A toy car's 6 g motor must be held so that its pinion runs 12.4 mm from a countershaft, and never outside 12.26 to 12.62 mm. From that countershaft, the motor's axis is 4.75 mm ahead and 11.46 mm down; its 12 mm can faces left, 0.5 mm left of the car's middle, with a 3.95 mm bush 0.7 mm long and a 1 mm shaft whose 5.8 mm pinion is already fitted from 3.5 mm out. The body that carries the countershaft offers two lips, 20.2 mm apart inside and 0.9 mm thick, which spring inward about 0.3 mm in assembly and have slots 4.15 mm wide 19.5 mm ahead; a floor 3.1 mm down, open behind 16 mm ahead, takes an M2 screw 20.3 mm ahead and 3.5 mm right, and its ribs begin 23 mm ahead. Tooth force stays near 0.2 N; make 2,000 a year.

What matters is one distance, from the body's slots to the motor's bush, so both ends of it are on this piece. It is 0.9 mm PVC strip, die-cut and bent hot.

The foot is a plate on the floor with two 4 mm keys for the slots. It is 18.8 mm wide, which leaves each lip 0.7 mm to spring in. A leg drops from it at 72 degrees, 0.3 mm clear of the can for epoxy, and a flange folded from the leg takes the motor's face and bush.

The bush's pilot is 4 mm, bored after bending in a jig that holds plate and keys, so the bends' scatter stays out of the mesh. Key play shifts the centres by 0.03 mm and bush play by 0.025, which leaves some 0.08 mm on the near side for the jig and the shafts' own bearings. The pilot breaks out below in a gap of about 3 mm, so the shaft can enter from underneath with its pinion on.

CAD program (build123d, mm):

```python
"""Motor stop. It ties the motor to the channel that carries the countershaft: keys at one end, the pilot for the motor's bush at the other.

It is drawn upside down: x runs back, y left and z down. The origin is on the car's middle, at the front edge of the plate's upper face, 23 mm ahead of the countershaft and 2.2 mm below it.
KEY_AT, PLATE_END, STRAP_SCREW (the M2 screw) and MOTOR_X are measured ahead from the rear axle, which lies 14 mm behind the countershaft and level with it.
"""

from math import cos, radians, sin, tan
from build123d import *

WALL = 0.9
FLOOR = -4
DECK = FLOOR + WALL  # the channel's lips stand on it
KEY_AT = 33.5
KEY_WIDTH = 4
KEY_HALF = 11.4
SCREW_HOLE = 2.2
MODULE = 0.5
PINION_TEETH = 9
PINION_SHIFT = 0.4
GEAR_TEETH, SMALL_TEETH = 40, 16
COUNTERSHAFT = MODULE * (GEAR_TEETH + SMALL_TEETH) / 2
MESH_SET = 0.05  # the motor stands this much closer, since its weight and the tooth force open the mesh again
MOTOR_CENTRES = MODULE * ((GEAR_TEETH + PINION_TEETH) / 2 + PINION_SHIFT) - MESH_SET
MOTOR_D = 12
MOTOR_FACE_Y = 0.5
MOTOR_SWING = 22.5
MOTOR_X = COUNTERSHAFT + MOTOR_CENTRES * sin(radians(MOTOR_SWING))
MOTOR_Z = -MOTOR_CENTRES * cos(radians(MOTOR_SWING))
PILOT_HOLE = 4
STOP_RIGHT, STOP_LENGTH, STOP_BEND = -8.5, 11, 72
STOP_GAP = 0.3  # between its leg and the can, filled with epoxy
PLATE_END, PLATE_HALF, RELIEF = 37, 9.4, 0.5  # the stop's foot is a plate against the ends of the floor's ribs; it leaves the channel's lips room to spring in as the floor snaps on
FLANGE_FROM, FLANGE_RING, FLANGE_UNDER = 2.5, 4, 1.3  # the stop's flange takes the motor's face and bush
STRAP_Y = -3.5
STRAP_SCREW = 34.3


def tan_of(angle):
    return tan(radians(angle))


def setback(angle, radius):
    """From a bend's corner to where its arc begins."""
    return radius * tan_of(abs(angle) / 2)


def over_motor(gap, level):
    """Where a plane that leans like the motor's stop, gap from the motor's axis, meets that level."""
    return MOTOR_X + (gap + (level - MOTOR_Z) * cos(radians(STOP_BEND))) / sin(radians(STOP_BEND))


LEG_CORNER = over_motor(MOTOR_D / 2 + STOP_GAP, DECK + WALL)
PILOT = ((LEG_CORNER - MOTOR_X) * cos(radians(STOP_BEND)) + (DECK + WALL - MOTOR_Z) * sin(radians(STOP_BEND)), MOTOR_D / 2 + STOP_GAP)
LEG_LEFT = MOTOR_FACE_Y - WALL - RELIEF
FLANGE_TO, FLANGE_REACH = PILOT[0] + FLANGE_UNDER, PILOT[1] + FLANGE_RING
LEG = Plane((PLATE_END - LEG_CORNER, 0, 0), x_dir=(cos(radians(STOP_BEND)), 0, sin(radians(STOP_BEND))), z_dir=(0, 1, 0))


def strip_section(runs):
    """A bent strip seen edge on, from the origin along +x. runs: (flat, bend, inner radius); a positive bend folds up."""
    at, heading, under, upper = Vector(0, 0), 0, [], []
    for flat, bend, radius in runs:
        way, up = Vector(1, 0).rotate(Axis.Z, heading), Vector(0, 1).rotate(Axis.Z, heading)
        end = at + way * flat
        under.append((at, end))
        upper.append((at + up * WALL, end + up * WALL))
        at = end
        if bend:
            centre = Axis(end + up * (radius + WALL if bend > 0 else -radius), (0, 0, 1))
            for side, start in ((under, end), (upper, end + up * WALL)):
                side.append([centre.position + (start - centre.position).rotate(Axis.Z, bend * part) for part in (0, 0.5, 1)])
            at, heading = under[-1][-1], heading + bend
    with BuildSketch() as section:
        with BuildLine():
            for points in (*under, *upper, (under[0][0], upper[0][0]), (under[-1][-1], upper[-1][-1])):
                Line(*points) if len(points) == 2 else ThreePointArc(*points)
        make_face()
    return section.sketch


def stop_runs():
    heel = setback(STOP_BEND, 2 * WALL)
    return [(PLATE_END - LEG_CORNER - heel, STOP_BEND, WALL), (FLANGE_TO - heel, 0, 0)]


def stop_plate():
    """The corners of the stop's plate with its two keys, from the right rear round the front to the left rear."""
    rear, key = stop_runs()[0][0] - RELIEF, PLATE_END - KEY_AT
    left = [(0, PLATE_HALF), (key - KEY_WIDTH / 2, PLATE_HALF), (key - KEY_WIDTH / 2, KEY_HALF), (key + KEY_WIDTH / 2, KEY_HALF),
            (key + KEY_WIDTH / 2, PLATE_HALF), (rear, PLATE_HALF)]
    return [*[(x, -y) for x, y in reversed(left)], *left]


def stop_flange():
    """The corners of the flange's free edges: a gusset from the top of the leg, that ends round the motor's bush."""
    return [(FLANGE_FROM, WALL + RELIEF), (PILOT[0] - FLANGE_RING, FLANGE_REACH - FLANGE_RING / 2), (PILOT[0] - FLANGE_RING / 2, FLANGE_REACH), (FLANGE_TO, FLANGE_REACH)]


with BuildPart() as stop:
    with BuildSketch(Plane.XZ.offset(-LEG_LEFT)):  # leg
        add(strip_section(stop_runs()))
    extrude(amount=LEG_LEFT - STOP_RIGHT)
    with BuildSketch(Plane(LEG.origin, x_dir=LEG.x_dir, z_dir=-LEG.y_dir)):  # its slanted end
        Polygon((STOP_LENGTH, STOP_RIGHT), (FLANGE_TO, STOP_RIGHT), (FLANGE_TO, LEG_LEFT), align=None)
    extrude(amount=WALL, mode=Mode.SUBTRACT)
    with BuildSketch():  # plate
        Polygon(*stop_plate()[::-1], align=None)
    extrude(amount=WALL)
    with BuildSketch(Plane(LEG.from_local_coords((FLANGE_FROM, 0, LEG_LEFT)), x_dir=LEG.z_dir, z_dir=LEG.x_dir)):  # the flange's bend
        add(strip_section([(RELIEF, -90, WALL), (RELIEF, 0, 0)]))
    extrude(amount=FLANGE_TO - FLANGE_FROM)
    with BuildSketch(LEG.offset(MOTOR_FACE_Y)):  # flange, with a pilot that is open below for the motor's shaft
        Polygon((FLANGE_TO, WALL + RELIEF), *stop_flange()[::-1], align=None)
        with Locations(PILOT):
            Circle(PILOT_HOLE / 2, mode=Mode.SUBTRACT)
    extrude(amount=WALL)
    with Locations((PLATE_END - STRAP_SCREW, STRAP_Y, WALL)):
        Hole(SCREW_HOLE / 2, WALL)

result = stop.part
```
